A motor hangs on a steel plate below a belt-driven shaft. This part holds the plate away from the shaft's bearing block and lets a fitter tension the belt. The datum is the lower fixing screw, at the bearing block's face.

- The plate's near face must stand 23 mm from the bearing block. Two M5 screws, one 40 mm above the other, run through plate and part into the block.
- The plate is 6 mm thick and slotted. Its top edge sits 52 mm above the datum and must be able to rise 6 mm to free the belt.
- With the screws loose, the plate must be pushed down and held against about 200 N, by one hand tool from above.
- A pulley with a rim 26 mm across turns about an axis 90 mm above the datum and 6 mm behind it, so its underside is 77 mm above the datum; the deck lies 22 mm below the datum.
- 300 pieces a year, used indoors.

A plain spacer would hold the distance, but the fitter would have to pull the motor down while tightening two screws. I add a roof over the plate's top edge, with an M4 jack screw in it that pushes the plate down and holds it.

The body is 23 mm thick, 32 mm long and 82 mm high, milled from 6061-T6 with two 5.5 mm through holes. The roof reaches 8 mm out over the 6 mm plate. Its underside is 10 mm above the plate's edge, so the plate can rise the 6 mm that frees the belt.

The jack's thread sits over the middle of the plate, 3 mm from the body, and 9 mm ahead of the fixing screws. At 200 N the 8 mm roof sees only 200 × 3 / (32 × 8² / 6) = 1.8 MPa. That thickness is there for the thread, which gets two diameters of engagement. The top ends 7 mm below the pulley.

CAD program (CadQuery, mm):

```python
"""Y tension block.

x runs from the plate's near face toward the bearing block, y to the rear, z up.
The brief's datum, the lower fixing screw at the bearing block's face, is at (23, 778, 215).
"""

import cadquery as cq

CLEAR = {2: 2.4, 3: 3.4, 4: 4.5, 5: 5.5, 6: 6.6, 8: 9}
SHAFT_Y = 784
Y_BRACKET_T = 6
Y_BRACKET_TOP = 267
Y_STAND_OFF = 23
Y_BRACKET_SCREWS, JACK_Y, JACK_GAP, JACK_ROOF = [(778, 215), (778, 255)], 769, 10, 8  # the fixing screws' y and z, the jack screw's y, the roof's gap over the plate, and its thickness

low, roof, rear = Y_BRACKET_SCREWS[0][1] - 12, Y_BRACKET_TOP + JACK_GAP, SHAFT_Y + 10
front, top = JACK_Y - 7, roof + JACK_ROOF

tensioner = (
    cq.Workplane("XZ", origin=(0, rear, 0))
    .polyline([
        (0, low),
        (Y_STAND_OFF, low),
        (Y_STAND_OFF, top),
        (-Y_BRACKET_T - 2, top),
        (-Y_BRACKET_T - 2, roof),
        (0, roof),
    ])
    .close()
    .extrude(rear - front)
)
screw_holes = (
    cq.Workplane("YZ")
    .pushPoints(Y_BRACKET_SCREWS)
    .circle(CLEAR[5] / 2)
    .extrude(Y_STAND_OFF)
)
jack_hole = (
    cq.Workplane("XY", origin=(-Y_BRACKET_T / 2, JACK_Y, roof))
    .circle(4 / 2)
    .extrude(JACK_ROOF)
)

result = tensioner.cut(screw_holes).cut(jack_hole)
```
